Two identical drives move a robot's waist: one leans it sideways, the other bows it. This part joins their housings. The bow (pitch) axis crosses 85 mm above the lean (roll) axis, at right angles. Measure from the roll axis, below that crossing: x sideways, y backward, z up.

Each drive has a 68 mm barrel that passes through the part, and a flange 87 mm across.
- Roll drive: the flange seats at y = -12 and reaches forward to -43.5.
- Pitch drive: the flange seats at x = 12 and reaches out to 43.5. The drive is turned 36 degrees about its axis.

Ten M3 x 30 screws hold each drive, on a 75 mm circle at 30 degree steps with two opposite places left out (top and bottom on the roll drive; on the pitch drive 36 degrees below level at the back, and as far above it at the front). They come through the flange, with 6 mm left for thread. The yoke swings past at x = -46 and 45, and the underside of its plate passes round the pitch axis at 44.5 mm.

Peak torque is 110 N m about either axis. 200 a year.

Two rings with crossed axes hold the barrels, each 24 mm wide and 84 mm across. That leaves 8 mm of wall round the 68 mm bores for the M3 threads, and at least 3 mm to the yoke on each side. The yoke's plate clears the pitch ring by 2.5 mm.

All the load passes the neck between the rings. Taken as 24 x 24 mm alone, it sees 110,000 / (24³ / 6) = 48 MPa, easy for 7075. An apron, 21 mm deep, reaches forward over the roll drive and deepens the neck in the direction in which bowing bends it.

Clearance cuts of 44 mm radius keep the apron and the roll ring 0.5 mm off the flanges. A 4.2 mm radius joins the pitch ring to its foot.

It is milled from one block, because a bolted joint at the neck would need room that the drives take. Both bores get lead-ins, so the barrels enter without scoring.

The part in CadQuery (millimetres):

```python
"""Waist link. Two rings with crossed axes, for the housings of the roll and the pitch drive; an apron flares down over the roll drive."""

import math
import cadquery as cq

PITCH_RISE = 85  # waist roll axis to waist pitch axis
PITCH = 0.5
DRILL_POINT = math.tan(math.radians(20))  # 140 degree carbide drills
LEAD_IN = 0.4

# the waist module
GEAR_R = 42.5  # of the circular spline
BOLT_R, HOLES = 37.5, 12
BARREL = 34
FLANGE_END = 33
MOUNT_LENGTH = 30
OUTER = GEAR_R + 1

ROLL_FACE = 45
LINK_WIDTH, LINK_R, APRON = 24, 42, 33
ROLL_DRIVE = cq.Location(cq.Plane((0, -ROLL_FACE, 0), (0, 0, -1), (0, 1, 0)))
PITCH_DRIVE = cq.Location(cq.Plane((ROLL_FACE, 0, PITCH_RISE), (0, 1, 0), (-1, 0, 0)))
PITCH_HOUSING = PITCH_DRIVE * cq.Location((0, 0, 0), (0, 0, 1), 36)  # its plug points back and down, clear of the yoke
ROOT_R = 4.2


def polar(r, angle):
    return r * math.cos(math.radians(angle)), r * math.sin(math.radians(angle))


def spun(*corners):
    """A solid about Z from its half section (r, z)."""
    return cq.Workplane("XZ").polyline(corners).close().revolve(360, (0, 0), (0, 1))


def tapped(d, length):
    """Threads for the flange's screws: blind, over a tap-drill hole with its point."""
    grip = MOUNT_LENGTH - 6
    depth = math.ceil(2 * (length - grip + 1.5 * PITCH)) / 2
    core, end = (d - PITCH) / 2, FLANGE_END + depth
    tool = spun(
        (0, FLANGE_END),
        (d / 2, FLANGE_END),
        (d / 2, end),
        (core, end),
        (core, end + 2 * PITCH),
        (0, end + 2 * PITCH + core * DRILL_POINT),
    ).val()
    places = [polar(BOLT_R, 360 * k / HOLES) for k in range(HOLES) if k % (HOLES // 2)]
    return cq.Workplane("XY").pushPoints(places).eachpoint(lambda place: tool.moved(place))


def ring_bore(depth):
    """The bore that takes a module's barrel, and the threads for its flange."""
    end = FLANGE_END + depth
    bore = spun(
        (0, FLANGE_END),
        (BARREL + LEAD_IN, FLANGE_END),
        (BARREL, FLANGE_END + LEAD_IN),
        (BARREL, end),
        (0, end),
    )
    return bore.union(tapped(3, MOUNT_LENGTH)).val()


r, half, room = LINK_R, LINK_WIDTH / 2, OUTER + 0.5

part = (
    cq.Workplane("XZ", origin=(0, half, 0))
    .moveTo(-r, 0)
    .threePointArc((0, -r), (r, 0))
    .lineTo(r, 43)
    .lineTo(half, 50)
    .lineTo(half, PITCH_RISE)
    .lineTo(-half, PITCH_RISE)
    .lineTo(-half, 50)
    .lineTo(-r, 43)
    .close()
    .extrude(half + APRON)
)
part = part.edges("|Y").filter(lambda e: abs(e.Center().z - 43) < 0.1).fillet(12)
part = part.edges("|Y").filter(lambda e: abs(e.Center().z - 50) < 0.1).fillet(22)

side = (
    cq.Workplane("YZ", origin=(-r, 0, 0))
    .polyline([(-half, -r), (half, -r), (half, PITCH_RISE), (-APRON, PITCH_RISE), (-APRON, 24), (-half, 24)])
    .close()
    .extrude(2 * r)
)
part = part.intersect(side)

for x in (-r, half):
    part = part.cut(cq.Workplane("YZ", origin=(x, 0, PITCH_RISE)).circle(room).extrude(r - half))

pitch_ring = (
    cq.Workplane("YZ", origin=(-half, 0, PITCH_RISE))
    .circle(r)
    .extrude(LINK_WIDTH)
    .union(
        cq.Workplane("XY", origin=(0, 0, r - 3))
        .rect(LINK_WIDTH, LINK_WIDTH)
        .extrude(PITCH_RISE - (r - 3))
    )
)
root_z = PITCH_RISE - math.sqrt(r**2 - half**2)
pitch_ring = pitch_ring.edges("|X").filter(lambda e: abs(e.Center().z - root_z) < 0.1).fillet(ROOT_R)
part = part.union(pitch_ring)

part = part.cut(cq.Workplane("XZ", origin=(0, -half, 0)).circle(room).extrude(APRON - half))

bore = ring_bore(LINK_WIDTH)
for place in (ROLL_DRIVE, PITCH_HOUSING):
    part = part.cut(bore.moved(place))

result = part
```
